This member edges the hinge side of an entrance door's leaf, joins its outer skin to the rails and holds the room panel. From the clear opening's edge outward and from the frame's room face toward the landing, the frame has walls 18 and 35 mm out and seal landings at depths of 22.5 and 92.5 mm, each needing a 7 mm gap; the skin's inner face is at 118 mm, and the panel's rim, 8 mm thick with its back at 41.5 mm, ends 9 mm out and must slide in lengthwise. Three 14 mm security pins with 20 mm heads pass outward at a depth of 61.5 mm, 560 mm above and 80 and 560 mm below the middle of the 1940 mm high opening. Hinges bring in up to 900 N each through gussets; of 4,000 doors a year, the lock side and top can use the same section, some 20,000 m.

One folded strip can do all three jobs: lip for the panel, stepped edge for the seals and foot for the skin. At 20,000 m a year it is roll-formed, from 1.5 mm DC01, and powder-coated after welding.

The lip's face is at a depth of 29.5 mm and the shoulder's at 99.5 mm, each 7 mm from its landing. The lip reaches 9 mm inside the opening, so it covers 18 mm of the panel's rim and leaves 2.5 mm of play for sliding. The outer walls stand 12 and 31 mm out, clear of the frame by 6 and 4 mm.

A 9 mm foot lies flat on the skin for welding. Both ends are mitred to meet the rails, with small reliefs at the bends. The pin holes are 15 mm, so the pins drop in from inside and their heads stop against the web.

CAD program (CadQuery, mm):

```python
"""Hinge stile. x runs outward from the clear opening's edge, y from the frame's room face toward the landing,
and z downward from the middle of the opening's height."""

import cadquery as cq

OPEN_Z = 970
T = 1.5
BEND_R = 1.5
CASING_U = 82
STEP1_Y, STEP2_Y, DEPTH = 22.5, 92.5, 108  # the three faces that the seals land on
SEAL_GAP = 7
LIP_U, LIP_Y = -9, STEP1_Y + SEAL_GAP  # the lip that holds the panel
EDGE_U = 12
SHOULDER_U = 31
THIN = 1.2
HEM_R = 0.9
FOOT = 9
SHOULDER_Y, HEM_Y = STEP2_Y + SEAL_GAP, DEPTH + SEAL_GAP
SKIN_Y = HEM_Y + THIN + 2 * HEM_R  # the skin's inner face
PINS = (-560, 80, 560)
PIN_D = 14
PANEL_Y, PANEL_T = LIP_Y - 4, 16
BACK_Y = PANEL_Y + PANEL_T
LOCK_Y = BACK_Y + 20
OUTER_R = BEND_R + T

# Sheet folded along a path; the metal lies to the left of it.
stile = (
    cq.Workplane("XY")
    .moveTo(LIP_U, LIP_Y)
    .lineTo(EDGE_U - OUTER_R, LIP_Y)
    .tangentArcPoint((OUTER_R, OUTER_R))
    .lineTo(EDGE_U, SHOULDER_Y - BEND_R)
    .tangentArcPoint((BEND_R, BEND_R))
    .lineTo(SHOULDER_U - OUTER_R, SHOULDER_Y)
    .tangentArcPoint((OUTER_R, OUTER_R))
    .lineTo(SHOULDER_U, SKIN_Y - OUTER_R)
    .tangentArcPoint((-OUTER_R, OUTER_R))
    .lineTo(SHOULDER_U - FOOT, SKIN_Y)
    .lineTo(SHOULDER_U - FOOT, SKIN_Y - T)
    .lineTo(SHOULDER_U - OUTER_R, SKIN_Y - T)
    .tangentArcPoint((BEND_R, -BEND_R))
    .lineTo(SHOULDER_U - T, SHOULDER_Y + OUTER_R)
    .tangentArcPoint((-BEND_R, -BEND_R))
    .lineTo(EDGE_U + BEND_R, SHOULDER_Y + T)
    .tangentArcPoint((-OUTER_R, -OUTER_R))
    .lineTo(EDGE_U - T, LIP_Y + OUTER_R)
    .tangentArcPoint((-BEND_R, -BEND_R))
    .lineTo(LIP_U, LIP_Y + T)
    .close()
    .extrude(OPEN_Z + CASING_U, both=True)
)

# Mitred at both ends.
mitre = (
    cq.Workplane("XZ")
    .polyline([
        (-CASING_U, -OPEN_Z + CASING_U),
        (CASING_U, -OPEN_Z - CASING_U),
        (CASING_U, OPEN_Z + CASING_U),
        (-CASING_U, OPEN_Z - CASING_U),
    ])
    .close()
    .extrude(-2 * DEPTH)
)
stile = stile.intersect(mitre)

# Walls end square and meet corner to corner; each bend has a small relief.
zones = [  # low corner and size of each bend and wall
    (EDGE_U - OUTER_R, LIP_Y, OUTER_R, OUTER_R),
    (EDGE_U - T, SHOULDER_Y - BEND_R, OUTER_R, OUTER_R),
    (SHOULDER_U - OUTER_R, SHOULDER_Y, OUTER_R, OUTER_R),
    (SHOULDER_U - OUTER_R, SKIN_Y - OUTER_R, OUTER_R, OUTER_R),
    (EDGE_U - T, LIP_Y, T, SHOULDER_Y - LIP_Y),
    (SHOULDER_U - T, SHOULDER_Y, T, SKIN_Y - SHOULDER_Y),
]
for u, y, width, height in zones:
    relief = cq.Workplane("XY", origin=(u, y, OPEN_Z + u)).box(width, height, 10, centered=False)
    stile = stile.cut(relief).cut(relief.mirror("XY"))

holes = (
    cq.Workplane("YZ", origin=(EDGE_U, 0, 0))
    .pushPoints([(LOCK_Y, z) for z in PINS])
    .circle(PIN_D / 2 + 0.5)
    .extrude(T, both=True)
)

result = stile.cut(holes)
```
